The shaft of this servo motor is also its output: it turns at up to 2,000 rpm, passes 23 Nm, and takes 600 N sideways at the middle of its free end and 150 N inward. The free end is 19 k6 x 40, plain, with an M6 centre thread. Backwards from the mounting face follow a 25 mm lip seal at 3 to 10 mm, a 25 mm bore bearing at 12 to 24 that locates the shaft both ways, a 28 mm bore brake hub up to 40 with a 6 x 6 x 12 key, a core bored 30 H7 at 79.5 to 214.5, but eased to 31 mm over its front 12 mm, with a 5 mm aluminium ring bored 29.97 H7 at each end, a 17 mm bore bearing at 238 to 250, and 14 mm bore sensor hubs at 257 to 292 with a 4 x 4 x 25 key and an M12 x 1 nut. Yearly need: 3,000.

The weakest loaded section is the grinding relief behind the free end, 18.5 mm across. There 600 N x 20 mm gives 19 MPa of bending, and 23 Nm gives 18 MPa of shear. C45 carries that easily, and its seal track can be hardened.

The diameters fall from a 34 mm collar toward both ends, so every part slides on from its own side. The shaft is turned, and its seats are ground between centres.

The core seat is 30 s6 for a shrink fit. It keeps a 24 mm land at each end and is eased to 29.5 mm between them, so the hot core has less length to jam on.

Snap-ring grooves lock both bearings. The two keyways lie in line, so both are milled in one setting.

The part in CadQuery (millimetres):

```python
"""Shaft. z = 0 is the shoulder that lies in the mounting face."""

from math import radians, tan
import cadquery as cq

LEAD_IN = 0.5
TAP_DRILL = {2.5: 2.05, 3: 2.5, 4: 3.3, 5: 4.2, 6: 5}
PITCH = {2.5: 0.45, 3: 0.5, 4: 0.7, 5: 0.8, 6: 1}
FLANGE_T = 10
FRONT_BEARING = (25, 47, 12)  # 6005
FRONT_BEARING_X = -12
BOSS_X = FRONT_BEARING_X - FRONT_BEARING[2]
HOUSING_L = 228
JOINT_X = -FLANGE_T - HOUSING_L
STATOR_X = -85.5
LAMINATION_T = 0.5
LAMINATIONS = 246
STACK_L = LAMINATION_T * LAMINATIONS
STACK_END_X = STATOR_X - STACK_L
OVERHANG = 6  # core and magnets stand out of the stack at both ends, and add their flux to its teeth
CORE_X = STATOR_X + OVERHANG
CORE_END_X = STACK_END_X - OVERHANG
CORE_MOUTH_L = 2 * OVERHANG
END_RING_T = 5
END_D, END_L, END_CHAMFER = 19.01, 40, 1.2
CENTRE_SINK, CENTRE_PILOT, CENTRE_PILOT_L, CENTRE_THREAD = 9.6, 6.4, 5, 16
JOURNAL_D = 25.01
HUB_SEAT_D, HUB_SEAT_X = 28.02, -40
COLLAR_D, COLLAR_X = 34, CORE_X + END_RING_T
CORE_SEAT_D, CORE_SEAT_X = 30.04, CORE_END_X - END_RING_T - 1  # s6 in H7: the core slides on at 280 C, the end rings at 200 C, and they shrink tight
CORE_LAND, WAIST_D, WAIST_RAMP = 2 * CORE_MOUTH_L, 29.5, 1.5  # the core bears on a land at each end, whichever way round, and they hold 100 Nm at least
NECK_D = 22
REAR_BEARING = (17, 40, 12)  # 6203
REAR_JOURNAL_D, TAIL_X = 17.01, -257
TAIL_D, TAIL_THREAD_X = 13.97, -291
NUT_D = 12
NUT_PITCH = 1
SHAFT_END_X = -305
TAIL_CENTRE = 4
RELIEF_W, RELIEF_DEEP = 2, 0.25  # grinding reliefs
FRONT_CLIP, REAR_CLIP = (23.9, 1.2, 30), (16.2, 1, 21)  # DIN 471: groove, thickness, outside
BRAKE_KEY, BRAKE_KEY_X, BRAKE_KEY_SUNK = (6, 12), -33.5, 3.5  # DIN 6885 A
TAIL_KEY, TAIL_KEY_X, TAIL_KEY_SUNK = (4, 25), -278, 2.5  # DIN 6885 A


def turned(points, z=0):
    """A turned shape through corners (radius, z), set at height z."""
    return cq.Workplane("XZ", origin=(0, 0, z)).polyline(points).close().revolve(360, (0, 0, 0), (0, 1, 0))


def drill_depth(size, thread):
    return thread + 2 * PITCH[size]


def centre_hole(size, thread):
    """A tapped centre hole that runs from z = 0 to -z, with its pilot and sink."""
    core, pilot, sink = TAP_DRILL[size] / 2, CENTRE_PILOT / 2, CENTRE_SINK / 2
    drilled = drill_depth(size, thread)
    return [
        (0, 0),
        (sink, 0),
        (pilot, -(sink - pilot) / tan(radians(30))),
        (pilot, -CENTRE_PILOT_L),
        (size / 2, -CENTRE_PILOT_L),
        (size / 2, -thread),
        (core, -thread),
        (core, -drilled),
        (0, -drilled - core / tan(radians(70))),
    ]


FRONT_GROOVE = (FRONT_BEARING_X + FRONT_CLIP[1] + 0.1, FRONT_BEARING_X)
REAR_GROOVE = (JOINT_X - REAR_BEARING[2], JOINT_X - REAR_BEARING[2] - REAR_CLIP[1] - 0.1)
FRONT_STEPS = [(END_D, END_L, 0, END_CHAMFER), (JOURNAL_D, 0, BOSS_X, 1.2), (HUB_SEAT_D, BOSS_X, HUB_SEAT_X, 0.3)]
REAR_STEPS = [(NUT_D, SHAFT_END_X, TAIL_THREAD_X, 0.8), (TAIL_D, TAIL_THREAD_X, TAIL_X, 0.4), (REAR_JOURNAL_D, TAIL_X, JOINT_X, 0.4), (NECK_D, JOINT_X, CORE_SEAT_X, 0.4), (CORE_SEAT_D, CORE_SEAT_X, COLLAR_X, LEAD_IN)]
SHAFT_GROOVES = [(END_D - 2 * RELIEF_DEEP, RELIEF_W, 0), (FRONT_CLIP[0], *FRONT_GROOVE), (JOURNAL_D - 2 * RELIEF_DEEP, BOSS_X + RELIEF_W, BOSS_X), (HUB_SEAT_D - 2 * RELIEF_DEEP, HUB_SEAT_X + RELIEF_W, HUB_SEAT_X),
                 (CORE_SEAT_D - 2 * RELIEF_DEEP, COLLAR_X, COLLAR_X - RELIEF_W), (REAR_JOURNAL_D - 2 * RELIEF_DEEP, JOINT_X, JOINT_X - RELIEF_W), (REAR_CLIP[0], *REAR_GROOVE),
                 (TAIL_D - 2 * RELIEF_DEEP, TAIL_X, TAIL_X - RELIEF_W), (NUT_D - 1.6 * NUT_PITCH, TAIL_THREAD_X, TAIL_THREAD_X - RELIEF_W)]
WAIST = [(CORE_SEAT_D / 2, CORE_END_X + CORE_LAND), (WAIST_D / 2, CORE_END_X + CORE_LAND + WAIST_RAMP), (WAIST_D / 2, CORE_X - CORE_LAND - WAIST_RAMP), (CORE_SEAT_D / 2, CORE_X - CORE_LAND)]
KEYWAYS = [(HUB_SEAT_D, BRAKE_KEY, BRAKE_KEY_X, BRAKE_KEY_SUNK), (TAIL_D, TAIL_KEY, TAIL_KEY_X, TAIL_KEY_SUNK)]


def stepped(steps, way):
    return [p for d, free, shoulder, c in steps for p in ((d / 2 - c, free), (d / 2, free + way * c), (d / 2, shoulder))]


def key_plane(seat, x, sunk):
    """The floor of a keyway, on top of the shaft."""
    return cq.Plane(origin=(0, seat / 2 - sunk, x), xDir=(0, 0, 1), normal=(0, 1, 0))


collar = [(COLLAR_D / 2 - 0.3, HUB_SEAT_X), (COLLAR_D / 2, HUB_SEAT_X - 0.3), (COLLAR_D / 2, COLLAR_X + 0.3), (COLLAR_D / 2 - 0.3, COLLAR_X)]
shaft = turned([(0, END_L), *stepped(FRONT_STEPS, -1), *collar, *reversed(stepped(REAR_STEPS, 1)), (0, SHAFT_END_X)])
shaft = shaft.cut(turned([*WAIST, (COLLAR_D, WAIST[-1][1]), (COLLAR_D, WAIST[0][1])]))
for d, z1, z0 in SHAFT_GROOVES:
    shaft = shaft.cut(cq.Workplane("XY", origin=(0, 0, z0)).circle(COLLAR_D).circle(d / 2).extrude(z1 - z0))
shaft = shaft.cut(turned(centre_hole(6, CENTRE_THREAD), END_L))
shaft = shaft.cut(turned([(0, 0), (TAIL_CENTRE / 2, 0), (0, TAIL_CENTRE / 2 / tan(radians(30)))], SHAFT_END_X))
for seat, (width, length), x, sunk in KEYWAYS:
    shaft = shaft.cut(cq.Workplane(key_plane(seat, x, sunk)).slot2D(length, width).extrude(width))

result = shaft
```
